- Job: inside a 12 kV vacuum interrupter, screen the joint between ceramic tube and metal end cap from arc vapour and from the electric field. One part must serve both ends.
- Datum: the end cap's flat inner face, measured inward. The cap has a 32 mm centre hole, through which a 31.9 mm spigot or stem passes.
- A metal collar narrows the room to 84 mm at 5 mm. The ceramic, bore 90 mm, begins at 11 mm.
- A floating shield tube ends at 42 mm, with a 64 mm opening. The 56 mm contacts part at 80.5 to 88.5 mm.
- At one end a bellows, 43 mm outside, stands airtight on the part; at the other a getter ring of 44 mm.
- The interrupter is joined and sealed in a vacuum furnace, and must withstand a 75 kV impulse.
- 7,200 a year.

The joint to be hidden lies 11 mm in from the cap, so I use a cup 20 mm deep: its wall reaches 9 mm past the start of the ceramic and still leaves 22 mm to the floating tube.

At 76 mm outside it clears the collar by 4 mm and the ceramic by 7 mm all round. Vapour that leaves the near contact rim straight outward and grazes the 64 mm opening is about 34 mm from the axis when it reaches the cup. The mouth's inner radius is 37 mm, so the vapour lands inside.

The cup is drawn from 1 mm stainless 304L, which stands the furnace, gives off little gas and is not magnetic. At 7,200 a year a drawing tool pays. The floor is pierced to 32 mm, leaving 0.05 mm a side for brazing filler. An inner corner radius of 4 mm keeps 66 mm of the floor flat, enough for bellows or getter, so one tool makes both ends.

The 75 kV impulse settles the shape of the rim. Cut off square, the mouth would end in two sharp edges, where the field crowds and a burr can start a flashover to the floating tube. So the rim has a full round of 0.5 mm radius across the 1 mm sheet, and is polished free of burrs before the cup goes to the furnace.

CAD program (FreeCAD, mm):

```python
"""End shield."""

import FreeCAD as App
import Part
from FreeCAD import Vector

SHIELD_T = 1
END_CAP_HOLE = 32
SHIELD_D = 76
END_SHIELD_L = 20
END_SHIELD = (SHIELD_D, END_SHIELD_L, SHIELD_T, END_CAP_HOLE, 4)


def cup(d, depth, t, hole, radius):
    """Half the section of a drawn cup that stands on z = 0."""
    # Both bends share one centre
    x = d / 2 - t - radius
    z = t + radius
    centre = Vector(x, 0, z)
    diagonal = Vector(1, 0, -1).normalize()

    outer = Part.Arc(Vector(x, 0, 0), centre + diagonal * (radius + t), Vector(d / 2, 0, z))
    inner = Part.Arc(Vector(d / 2 - t, 0, z), centre + diagonal * radius, Vector(x, 0, t))
    # Full round, polished free of burrs: square edges would crowd the field
    rim = Part.Arc(Vector(d / 2, 0, depth - t / 2), Vector(d / 2 - t / 2, 0, depth), Vector(d / 2 - t, 0, depth - t / 2))
    wire = Part.Wire([
        Part.makeLine(Vector(hole / 2, 0, 0), Vector(x, 0, 0)),
        outer.toShape(),
        Part.makeLine(Vector(d / 2, 0, z), Vector(d / 2, 0, depth - t / 2)),
        rim.toShape(),
        Part.makeLine(Vector(d / 2 - t, 0, depth - t / 2), Vector(d / 2 - t, 0, z)),
        inner.toShape(),
        Part.makeLine(Vector(x, 0, t), Vector(hole / 2, 0, t)),
        Part.makeLine(Vector(hole / 2, 0, t), Vector(hole / 2, 0, 0)),
    ])
    return Part.Face(wire)


shield = cup(*END_SHIELD).revolve(Vector(0, 0, 0), Vector(0, 0, 1), 360)

result = shield
Part.show(result)
```
